In a progressive die, pilots centre a steel strip 0.8 mm thick through 5.97 mm holes, and under each pilot a sprung lifter has to hold the strip 12 mm above the die face while it is fed. The lifter slides in a 12 mm hole through a 25 mm die plate; the plate below is 20 mm thick, has a 17 mm hole on the same axis and lies on a shoe with a 14 mm hole, out of which a spring of 13 mm outside diameter pushes up with about 21 N at most. The pilot, 5.94 mm in diameter, stands 6 mm out of a flat stripper that presses strip and lifter level with the die face, in oil, 40 times a minute for 1.5 million strokes; we need 160 lifters a year.

The strip has to be carried 12 mm high, yet the pilot must pass through it into the lifter. The lifter is turned from O1, hardened to 56 HRC and ground, because it slides in the die plate for 1.5 million strokes.

Its body is 11.9 mm in diameter, for 0.1 mm of play, and 37 mm long: 25 mm of plate and 12 mm of lift. A collar 15 mm across and 5 mm high stops it under the plate and gives the 13 mm spring a full seat. It leaves 20 - 5 = 15 mm of travel, of which 12 mm is used.

The hole in the top is 6.4 mm wide and 10 mm deep. The pilot enters it by 6 - 0.8 = 5.2 mm. Its clearance of 0.23 mm a side is more than the 0.05 mm that the lifter can shift, so the two do not touch. The top's outer edge has a 1 mm chamfer.

The part in FreeCAD (millimetres):

```python
"""Pilot lifter, upright; z = 0 is the top of its collar, which stops against the die plate's underside, 25 mm below the die face."""

import FreeCAD as App
import Part
from FreeCAD import Vector

LIFTER_PLAY = 0.1
LIFT = 12
EDGE = 1
DIE_T = 25
COLLAR = 3
COLLAR_H = 5
PILOT_LIFTER_D, PILOT_HOLE = 12, (6.4, 10)
BLOCK_H = DIE_T + LIFT


def holes(shape, places, z, d, depth):
    """Flat-bottomed holes: downward from the height z, or upward from it if z is 0."""
    for x, y in places:
        shape = shape.cut(Part.makeCylinder(d / 2, depth, Vector(x, y, z - depth if z else 0)))
    return shape


def turned(profile):
    points = [Vector(d / 2, 0, z) for d, z in profile]
    face = Part.Face(Part.makePolygon(points + points[:1]))
    return face.revolve(Vector(0, 0, 0), Vector(0, 0, 1), 360)


def collar(d, z=0):
    """The end of a profile: a collar that stands on z."""
    return [(d + COLLAR, z + COLLAR_H), (d + COLLAR, z), (0, z)]


def nose(d, z, lead=EDGE, taper=EDGE):
    """The start of a profile: an end face at z with its lead-in."""
    return [(0, z), (d - 2 * taper, z), (d, z - lead)]


PILOT_LIFTER = nose(PILOT_LIFTER_D - LIFTER_PLAY, BLOCK_H) + [(PILOT_LIFTER_D - LIFTER_PLAY, 0)] + collar(PILOT_LIFTER_D, -COLLAR_H)

lifter = holes(turned(PILOT_LIFTER), [(0, 0)], BLOCK_H, *PILOT_HOLE)

result = lifter
Part.show(result)
```
